This closes the top of a 50 mm air cylinder working at 0.6 MPa, above a hot glue pump; 200 a year. It sits on a tube of 50 mm bore and 55 mm outside, seals in it with a 47 × 2 O-ring, and may enter 6 mm, where its face is the piston's upper stop. Four M6 tie rods on a 48 mm square pull it down. When the piston stops, its locking nut, 16 mm across flats, and the rod's end stand 13 mm proud of it on the axis. Air comes through a G1/8 elbow from the side, midway between two tie rods. A cover leaves 93 mm of width.

Air lifts the cap with 1,963 mm² × 0.6 = 1,180 N, or 295 N per tie rod, so sizes follow from the neighbours rather than from strength. I turn it from 6061 bar: a flange 80 mm across and 16 mm thick, and a spigot 49.9 mm across that enters the tube by 6 mm and carries the ring's groove. The flange leaves 2.8 mm outside the tie rod holes.

A pocket 22 mm across and 15 mm deep swallows nut and rod end with 2 mm to spare. That lets the flat ring around it stop the piston.

The elbow's seal needs a flat face, so the rim is milled off 38.5 mm from the axis and the G1/8 port drilled there. A 5 mm hole runs inwards and meets a 4 mm hole from the spigot's face, beside the pocket. The piston covers that hole at its upper stop, and with the hole alone, until air crept between the faces, it would push on only 12.6 mm², with 7.5 N. So a groove 4 mm wide and 1 mm deep in the spigot's face leads from the hole to the pocket, whose 380 mm² start the piston with 228 N. Anodising is masked where parts fit.

The part in build123d (millimetres):

```python
"""Cylinder cap, drawn upside down: z = 0 is its top face, and the spigot points up."""

import math
from typing import NamedTuple
from build123d import *

X, Y, Z = Vector(1, 0, 0), Vector(0, 1, 0), Vector(0, 0, 1)
SIDES = (-1, 1)


class Bore(NamedTuple):
    """A hole from the face at `at`. Its depth is that of the full diameter."""
    at: tuple
    way: Vector
    d: float
    depth: float
    flat: bool = False  # flat floor in place of the drill's point
    fit: bool = False  # H7, reamed or bored
    mouth: float = 0  # diameter of the countersink or lead-in
    thread: tuple = ()  # major diameter, pitch, depth; as deep as the hole if it runs through
    cone: float = 45  # angle of the mouth to the axis


class Step(NamedTuple):
    """One diameter of a turned piece, up to the height `to`."""
    d: float
    to: float
    pitch: float = 0
    sides: int = 0  # 6 or 4: d is across the flats
    lead: float = 0.5  # chamfer, if it is the first or the last step
    ramp: float = 0  # diameter at the upper end, from which a seal rides up


G18 = (9.73, 0.907)
RAMP_CONE = 15
CLEAR = {3: 3.4, 4: 4.5, 5: 5.5, 6: 6.6, 8: 9}


def tapped(at, way, thread, depth, drilled=None, flat=False):
    d, pitch = thread
    return Bore(at, way, round(d - pitch + 0.01, 1), drilled or depth + 3 * pitch, flat, thread=(d, pitch, depth))


def corners(a, b):
    return [(i * a, j * b) for i in SIDES for j in SIDES]


AIR_BORE = 50
TIE_RODS = corners(24, 24)
END_D = 80
END_FLANGE = 16
END_H = 22
CYLINDER_END = [Step(END_D, END_FLANGE, lead=1), Step(AIR_BORE - 0.1, 17.5), Step(47, 20.15), Step(AIR_BORE - 0.1, END_H)]
PORT_FLAT = 38.5
END_PORT = [tapped((0, PORT_FLAT, END_FLANGE / 2), -Y, G18, 9), Bore((0, PORT_FLAT, END_FLANGE / 2), -Y, 5, 22.5)]  # on a flat, as ISO 1179 asks
END_HOLES = [*(Bore((x, y, 0), Z, CLEAR[6], END_FLANGE + 1) for x, y in TIE_RODS), Bore((0, 17, END_H), -Z, 4, 14)]
CYLINDER_CAP_HOLES = [Bore((0, 0, END_H), -Z, 22, 15, True)]
GROOVE_W, GROOVE_DEEP = 4, 1  # leads air from its hole to the pocket while the piston covers the hole


def aim(at, way, x=None):
    """A place at `at` whose z points along `way`."""
    return Location(Plane(origin=at, z_dir=way, x_dir=x or (Y if abs(way.X) > 0.9 else X)))


def outline(plane, points):
    with BuildSketch(plane) as sketch:
        with BuildLine():
            Polyline(*points, close=True)
        make_face()
    return sketch.sketch


def block(x0, x1, y0, y1, z0, z1, mode=Mode.ADD):
    with Locations(((x0 + x1) / 2, (y0 + y1) / 2, (z0 + z1) / 2)):
        Box(abs(x1 - x0), abs(y1 - y0), abs(z1 - z0), mode=mode)


def hexagon(across, z0, z1, at=Location(), sides=6):
    with BuildSketch(Plane(at).offset(z0)) as sketch:
        RegularPolygon(across / 2, sides, major_radius=False, rotation=45 * (sides == 4))
    extrude(sketch.sketch, z1 - z0)


def spin(points, at=Location(), mode=Mode.ADD):
    """Revolves (radius, height) points about the z axis of `at`."""
    plane = Plane(at)
    revolve(outline(Plane(at * Location(Plane.XZ)), points), Axis(plane.origin, plane.z_dir), mode=mode)


def drill(holes):
    for h in holes:
        r, wall = h.d / 2, []
        top = h.thread[0] / 2 if h.thread else r
        wall += [(h.mouth / 2, 0), (top, (h.mouth / 2 - top) / math.tan(math.radians(h.cone)))] if h.mouth else [(top, 0)]
        wall += [(top, h.thread[2]), (r, h.thread[2])] if h.thread else []
        tip = 0 if h.flat else r / math.tan(math.radians(59))
        floor = [(0, h.depth)] if h.thread and h.thread[2] == h.depth else [(r, h.depth), (0, h.depth + tip)]
        shape = dict.fromkeys((round(u, 6), round(v, 6)) for u, v in [(0, 0), *wall, *floor])
        spin([*shape], aim(h.at, h.way) * Rot(0, 0, 30), Mode.SUBTRACT)


def ramp_length(s):
    return (s.d - s.ramp) / 2 / math.tan(math.radians(RAMP_CONE))


def turn(steps):
    """A stepped round along z from 0, chamfered at both ends."""
    points, z = [(0, 0)], 0
    for k, s in enumerate(steps):
        r = s.d / 2 - bool(s.sides)
        points += [(r - s.lead, z), (r, z + s.lead)] if k == 0 else [(r, z)]
        points += [(r, s.to - s.lead), (r - s.lead, s.to)] if k == len(steps) - 1 else [(r, s.to)]
        if s.ramp:
            points[-1:] = [(r, s.to - ramp_length(s)), (s.ramp / 2, s.to)]
        z = s.to
    spin([*dict.fromkeys(points), (0, z)])
    for below, s in zip([0, *(s.to for s in steps)], steps):
        if s.sides:
            hexagon(s.d, below, s.to, sides=s.sides)


holes = CYLINDER_CAP_HOLES

with BuildPart() as part:
    turn(CYLINDER_END)
    block(-END_D, END_D, PORT_FLAT, END_D, 0, END_FLANGE, Mode.SUBTRACT)
    drill([*holes, *END_PORT, *END_HOLES])
    block(-GROOVE_W / 2, GROOVE_W / 2, 0, END_HOLES[-1].at[1], END_H - GROOVE_DEEP, END_H, Mode.SUBTRACT)

result = part.part
```
